For a four-pole induction motor of 300 W at 1,385 rpm on 50 Hz, design the conductor cage of the rotor. It carries the induced current that makes the torque, 300 W/(145 rad/s) = 2.07 N m.

- Rotor core: steel laminations, 120 mm long, 51.4 mm across when ground, on a 20 mm shaft. They will be stamped to suit your bars. Keep the iron between bars even in width, so that no part of it saturates first.
- Stator: 52 mm bore, 24 slots. The torque should not pulse as the bars pass the slots.
- Beyond the core: 17 mm of free length at each end, inside winding heads of 55 mm bore.

The core's outside is ground after the cage is in. The rotor runs in oil, continuously, close to a winding that is already near its heat limit, so losses count. 3,000 a year.

Bars and end rings are die-cast in one shot into the laminations, so there are no joints to carry current.

There are 18 bars. Each tapers from 4.8 mm wide near the rim to 2.2 mm inside, which leaves iron teeth 3.1 to 3.2 mm wide all the way. The slots are closed by 0.5 mm of iron outside the bars, so the melt stays in and grinding meets only steel.

The bars twist by 15° over the core. That is one stator slot, 360/24, and it evens out the torque.

A ring carries 1/(2 sin 20°) = 1.46 times a bar's current. At 8.5 mm long, 50.8 mm outside and 25 mm inside, its section is about 105 mm² against 37 mm² for a bar, so it runs at about half the current density. Its sides have 4° of draft.

Weak spot: A380 conducts less than half as well as 99.7 % aluminium. The slip of 7.7 % would at least double, and the rated output is missed. The alloy must change to the purer grade before release.

CAD program (FreeCAD, mm):

```python
"""Rotor cage."""

import math
import FreeCAD as App
import Part
from FreeCAD import Vector

STACK = 120
BARS, SKEW, BAR_OUTER, BAR_INNER = 18, 15, (22.8, 4.8), (15.5, 2.2)  # a bar's two rounds: from the axis, across
END_RING_D = 50.8
END_RING_BORE = 25
END_RING_L = 8.5


def polar(r, angle):
    return Vector(r * math.cos(math.radians(angle)), r * math.sin(math.radians(angle)), 0)


def spread(length, draft):
    """What a drafted round gains in diameter over a length."""
    return 2 * abs(length) * math.tan(math.radians(draft))


def bars():
    (outer, wide), (inner, narrow) = BAR_OUTER, BAR_INNER
    lean = math.degrees(math.acos((narrow - wide) / 2 / (outer - inner)))
    big = [Vector(outer, 0, 0) + polar(wide / 2, a) for a in (lean, 0, -lean)]
    small = [Vector(inner, 0, 0) + polar(narrow / 2, a) for a in (lean, 180, -lean)]
    bar = Part.Wire([
        Part.Arc(big[0], big[1], big[2]).toShape(),
        Part.LineSegment(big[2], small[2]).toShape(),
        Part.Arc(small[2], small[1], small[0]).toShape(),
        Part.LineSegment(small[0], big[0]).toShape(),
    ])
    spine = Part.Wire(Part.makeLine(Vector(0, 0, 0), Vector(0, 0, STACK)))
    helix = Part.Wire(Part.makeHelix(360 / SKEW * STACK, STACK, 1).Edges)
    sweep = Part.BRepOffsetAPI.MakePipeShell(spine)
    sweep.setAuxiliarySpine(helix, True, 0)
    sweep.add(bar)
    sweep.build()
    sweep.makeSolid()
    skewed = sweep.shape()
    return [skewed.rotated(Vector(0, 0, 0), Vector(0, 0, 1), i * 360 / BARS) for i in range(BARS)]


def end_rings():
    taper = spread(END_RING_L, 4)
    rings = []
    for root, end in ((0, -END_RING_L), (STACK, STACK + END_RING_L)):
        base, outward = Vector(0, 0, root), Vector(0, 0, end - root)
        body = Part.makeCone(END_RING_D / 2, (END_RING_D - taper) / 2, END_RING_L, base, outward)
        bore = Part.makeCone(END_RING_BORE / 2, (END_RING_BORE + taper) / 2, END_RING_L, base, outward)
        ring = body.cut(bore)
        rims = [e for e in ring.Edges if abs(e.CenterOfMass.z - end) < 0.01]
        rings.append(ring.makeFillet(1, rims))
    return rings


lower, upper = end_rings()
cage = lower.multiFuse(bars() + [upper])

result = cage
Part.show(result)
```
